This part joins a mower's rocking front axle to its pivot. The axle is a 35 x 4 mm aluminium tube that lies across the mower; the pivot is a fixed steel pin along the mower, 18 mm across and 104.5 mm long between its end faces. Two bronze bushes run on the pin, each 22 mm outside and 20 mm deep, with a flange 2 mm thick that faces the pin's end. The axle must stay free however hard the pin is clamped. It carries 300 N of weight, and the front wheels pull with up to 240 N at the ground, 168 mm below the pin. Dirt and water are constant; 4,000 a year.

The wheels' pull tries to tilt the sleeve lengthwise on the pin with 240 x 0.168 = 40 N·m, and only the distance between the bushes resists that. I therefore use the pin's full length. 104.5 less two flanges of 2 mm, less 0.5 mm of free play, leaves a sleeve of 100 mm. The bushes' middles are then 80 mm apart, and each takes 40 / 0.08 = 500 N. The rear one stands over the wheels' axis and takes the weight too: 800 N on 18 x 20 mm, or 2.2 MPa.

The sleeve is a sawn length of thick aluminium tube, in 6063 so that it welds to the axle. An outside of 28 mm leaves 3 mm of wall round the 22 mm bore, and still some of the axle tube above and below. Welding pulls a bore out of round, so it is reamed afterwards. A 0.5 mm chamfer at each end leads the bushes in.

The model, in CadQuery:

```python
"""Pivot sleeve."""

import cadquery as cq

WASHER_T = 2.5
NOSE_Y = -421
BRIDGE_Y = -296
LUG_T = 8
ROCK_PLAY = 0.5
BUSH_FLANGE = 2
SPACER_L = 10
SLEEVE_D = 28
SLEEVE_BORE = 22

ROCK_GRIP = BRIDGE_Y - NOSE_Y + LUG_T
ROCK_PIN_L = ROCK_GRIP - 2 * LUG_T - SPACER_L - WASHER_T
SLEEVE_L = ROCK_PIN_L - 2 * BUSH_FLANGE - ROCK_PLAY
SLEEVE_PROFILE = [
    (SLEEVE_BORE / 2 + 0.5, 0),
    (SLEEVE_D / 2, 0),
    (SLEEVE_D / 2, SLEEVE_L),
    (SLEEVE_BORE / 2 + 0.5, SLEEVE_L),
    (SLEEVE_BORE / 2, SLEEVE_L - 0.5),
    (SLEEVE_BORE / 2, 0.5),
]

result = (
    cq.Workplane("XZ")
    .polyline(SLEEVE_PROFILE)
    .close()
    .revolve(360, (0, 0, 0), (0, 1, 0))
)
```
